A camera head pans on a fixed spindle, and this part stands that spindle on the robot's tower. Heights are from the top of the head plate, on the pan axis.

The plate is 6 mm thick, with an 80 mm bore and four 6.6 mm holes on a 100 mm circle, for M6 from below. The spindle's flange is 71.85 in diameter, with four M5 threads in it on a 60 mm circle, and its underside belongs at 20. A slip ring, 44 across, hangs from the spindle down to −8. The panning body starts at 30. The tower's plastic roof has its underside at 13 and an 87 mm hole; a foam ring, 112 outside, 4 thick and squeezed to 3, must seal below it.

Head and sensors weigh 13 kg, centred 153 up, with 1 g sideways or 3 g down. The pan drive reacts with 6 N m. Rain and dust fall on it. One per robot, 60 a year.

Every interface is round and on the pan axis, so I turn it from 6061-T6 and coat it white, as its neck shows above the roof.

The base flange is 116 across and 10 thick. Its top then lies 3 mm under the roof, which is what the foam ring needs, and it holds the four M6 threads. Sideways load makes 128 × 0.153 = 20 N m, or about 140 N on each of two screws. A 79.8 pilot, 3 deep, centres it in the plate.

The neck is 84, leaving 1.5 mm all round in the roof's hole, and ends at 28, 2 mm under the turning body. In its top a 72 mm recess centres the spindle's flange at height 20. The 46 mm bore lets the slip ring hang through.

The spindle's M5 screws come from below, in counterbores that leave 9 mm of metal under their heads. All the holes can be made from that one side.

The part in build123d (millimetres):

```python
"""Pedestal."""

import math
from build123d import *

def sin(degrees):
    return math.sin(math.radians(degrees))


def cos(degrees):
    return math.cos(math.radians(degrees))


def polar(d, count, start=0):
    return [(d / 2 * cos(start + 360 * k / count), d / 2 * sin(start + 360 * k / count)) for k in range(count)]


CLEAR = {3: 3.4, 4: 4.5, 5: 5.5, 6: 6.6, 8: 9}
NECK_D = 84
PEDESTAL_PILOT = (80, 3)
HEAD_PCD = 100
SPINDLE_PCD = 60
PEDESTAL_PROFILE = [(73, 28), (NECK_D - 1, 28), (NECK_D, 27.5), (NECK_D, 10), (115, 10), (116, 9.5), (116, 0.5), (115, 0), (PEDESTAL_PILOT[0] - 0.2, 0), (PEDESTAL_PILOT[0] - 0.2, 0.5 - PEDESTAL_PILOT[1]),
                    (PEDESTAL_PILOT[0] - 1.2, -PEDESTAL_PILOT[1]), (46, -PEDESTAL_PILOT[1]), (46, 20), (72, 20), (72, 27.5)]


def bore(place, d, depth):
    """The room of a plain hole that goes in at place, against its z axis."""
    return Solid.make_cylinder(d / 2, depth, Plane.XY.offset(-depth)).moved(place if isinstance(place, Location) else Pos(*place))


def turned(profile):
    """A solid of revolution about z from (diameter, z) corners."""
    return Solid.revolve(Face(Wire.make_polygon([(d / 2, 0, z) for d, z in profile])), 360, Axis.Z)


def cut(*rooms):
    """Takes rooms out of the piece that is being built."""
    add(list(rooms), mode=Mode.SUBTRACT)


with BuildPart() as pedestal:
    add(turned(PEDESTAL_PROFILE))
    cut(*[bore((x, y, 10), 6, 10) for x, y in polar(HEAD_PCD, 4, 45)], *[bore((x, y, 20), CLEAR[5], 20) for x, y in polar(SPINDLE_PCD, 4)], *[bore((x, y, 11), 10, 11 + PEDESTAL_PILOT[1]) for x, y in polar(SPINDLE_PCD, 4)])

result = pedestal.part
```
